Between a hydraulic breaker and the quick-change jaws of a demolition arm sits one plate. Please design it.

Datum: centre of the breaker's flange, mm. The flange is 280 x 260, with six M12 threads, 18 deep, at x -115, 0 and 115, y ±113. On the other side two jaw plates, 12 thick, are welded on upright along x, with their outer faces 93 from the centre, from x -130 to 132. Hexagon screws go in from the jaw side and need room for a socket. Prying with the chisel puts up to 4 kN m on the joint, about the y axis, and the breaker hammers at 254 J a blow. 150 a year.

Prying decides the thickness. If the joint opens about one end, the two farthest screws see 4,000,000 x 255 / 170,500 = 6 kN each. Each pulls 20 mm outside its jaw plate. Spread over about 60 mm of width, a 12 mm plate bends there with 6,000 x 20 / (60 x 12² / 6) = 83 MPa. In S355 that leaves room for the hammering, and 12 mm suits the weld to jaw plates of the same thickness.

With an M12 x 30 screw, 12 mm also leaves 18 mm of thread, the full depth in the flange.

The outline copies the flange, 280 x 260, with 18 mm corners, so nothing sticks out to catch on rubble. Six 13.5 mm holes allow for welding distortion. The screw heads end about 10 mm from the jaw plates. It is a flat laser-cut piece with no machining.

CAD program (CadQuery, mm):

```python
"""Adapter plate."""

import cadquery as cq

BOTH = (1, -1)
CLEAR = {3: 3.4, 4: 4.5, 5: 5.5, 6: 6.6, 8: 9, 10: 11, 12: 13.5, 16: 17.5}
ADAPTER_T = 12
TOOL_PLATE = (280, 260)
TOOL_BOLTS = [(x, s * 113) for x in (-115, 0, 115) for s in BOTH]


result = (
    cq.Workplane("XY")
    .box(*TOOL_PLATE, ADAPTER_T, centered=(True, True, False))
    .edges("|Z")
    .fillet(18)
    .faces(">Z")
    .workplane(origin=(0, 0, ADAPTER_T))
    .pushPoints(TOOL_BOLTS)
    .hole(CLEAR[12])
)
```
